An underwater vehicle's forward sonar has to see through the tip of its nose, and this part is that tip. The sonar works at 750 kHz and 2.1 MHz. Its front face is 37 mm behind the nose's point, and it is 80 mm across. The nose is flooded, so water at the same pressure stands on both sides, down to 200 m.

The outside continues an ellipse with half axes of 200 mm along the hull and 100 mm across. The printed shell behind ends in an outward-facing cone, 161 mm across at 87 mm behind the point and 152 mm at 75 mm. The part joins there, flush with the shell. The shell is yellow, and the tip should match it without needing paint. Twelve a year.

At 750 kHz the wavelength in water is 2 mm, so any practical wall is a wave or more thick and would reflect or bend the beam if it differed from water. I choose a polyurethane rubber with a sound speed of 1,520 m/s, close to sea water's, and a density close to it too. Rubber also absorbs sound, and more of it at 2.1 MHz, where the wall is over five waves thick. The loss there through a 4 mm sheet is still to be measured before the grade is fixed.

With equal pressure on both sides the wall only has to hold its shape. It is 4 mm thick at the tip and about 3.8 mm further back, and follows an ellipse inside and out, which leaves 33 mm of water between its tip and the sonar.

The rear edge thins to about 1.9 mm over a 12 mm conical lap that fits over the shell's rim, with 0.1 mm all round for adhesive. The cone centres the cap, and no screw stands in the beam.

It is cured in a closed two-part mould, because both faces matter to the sonar. The colour is in the rubber.

CAD program (CadQuery, mm):

```python
"""Sonar window. The forward sonar looks through this cap, whose polyurethane matches the water in density and speed of sound.

Stations x run forward from the vehicle's tail tip, along the hull's axis; the nose's point is at x = 2255.
"""

import math
import cadquery as cq

HULL_D = 200
HULL_R = HULL_D / 2
NOSE_TIP, NOSE_LENGTH = 2255, 200
NOSE_WALL = 4
WINDOW_FROM, WINDOW_TO = 2168, 2180  # the sonar's window is bonded flush on to this lap, and has the shell's colour
WINDOW_LAP, WINDOW_GLUE = [(WINDOW_FROM, 161), (WINDOW_TO, 152)], 0.1


def nose(wall, start):
    """The solid nose forward of a station, with its elliptic outline a wall's thickness further in."""
    length, radius = NOSE_LENGTH - wall, HULL_R - wall
    angle = math.degrees(math.acos((start - (NOSE_TIP - NOSE_LENGTH)) / length))
    return (
        cq.Workplane("XY")
        .moveTo(NOSE_TIP - wall, 0)
        .ellipseArc(length, radius, 0, angle)
        .lineTo(start, 0)
        .close()
        .revolve(360, (0, 0, 0), (1, 0, 0))
    )


lap = (
    cq.Workplane("XY")
    .moveTo(WINDOW_FROM, 0)
    .polyline([(x, d / 2 + WINDOW_GLUE) for x, d in WINDOW_LAP], includeCurrent=True)
    .lineTo(WINDOW_TO, 0)
    .close()
    .revolve(360, (0, 0, 0), (1, 0, 0))
)

window = nose(0, WINDOW_FROM).cut(nose(NOSE_WALL, WINDOW_FROM)).cut(lap)

result = window
```
